This pipe lies at the bottom of an oil tank and leads from the strainer's boss, in a partition, to the outlet boss in the front wall. Datum is the outlet boss's inner face, on its axis. The strainer's boss has its face 265 mm to the left, on an axis 152 mm further back, at the same height; the two axes are square to each other. Both bosses end in a flat face 52 mm across with a bore of about 42 mm.

The pump draws up to 47 l/min through it, and air must not get in. The return filter's outlet, 34 mm across, ends 41 mm above the pipe's level, 133 mm left and 147 mm back. The tank's back wall is 244 mm behind the datum. 40 a year.

Two square axes at one height ask for a single bend, so the pipe is one length of steel tube with no joint between its ends.

A tube of 48.3 × 3.2 mm has a 41.9 mm bore, the same as the bosses, so the oil meets no step. At 47 l/min it moves at 780,000 / 1,380 = 0.57 m/s, slow enough to keep the suction loss small. The outside leaves a ledge of nearly 2 mm on each boss's 52 mm face, where a weld all round keeps air out.

The bend has a centre-line radius of 100 mm, about twice the diameter, and leaves straight ends of 52 and 165 mm to clamp and to weld. The pipe passes under the return outlet with about 17 mm between them. It is mild steel for welding and stays bare, since it lies in oil.

The part in CadQuery (millimetres):

```python
"""Suction pipe. From the boss in the tank's front to that in the baffle."""

import cadquery as cq

TANK_Y = (175, 425)
TANK_T = 3
SUCTION_AT, STRAINER_Y, SUCTION_PIPE, SUCTION_BEND = (378, 90), 330, (48.3, 3.2), 100
BAFFLE_X = 110
SUCTION_LEGS = (STRAINER_Y - TANK_Y[0] - TANK_T, SUCTION_AT[0] - BAFFLE_X - TANK_T)

d, wall = SUCTION_PIPE
path = (
    cq.Workplane("XY")
    .lineTo(0, SUCTION_LEGS[0] - SUCTION_BEND)
    .tangentArcPoint((-SUCTION_BEND, SUCTION_LEGS[0]), relative=False)
    .lineTo(-SUCTION_LEGS[1], SUCTION_LEGS[0])
)
pipe = cq.Workplane("XZ").circle(d / 2).circle(d / 2 - wall).sweep(path)

result = pipe
```
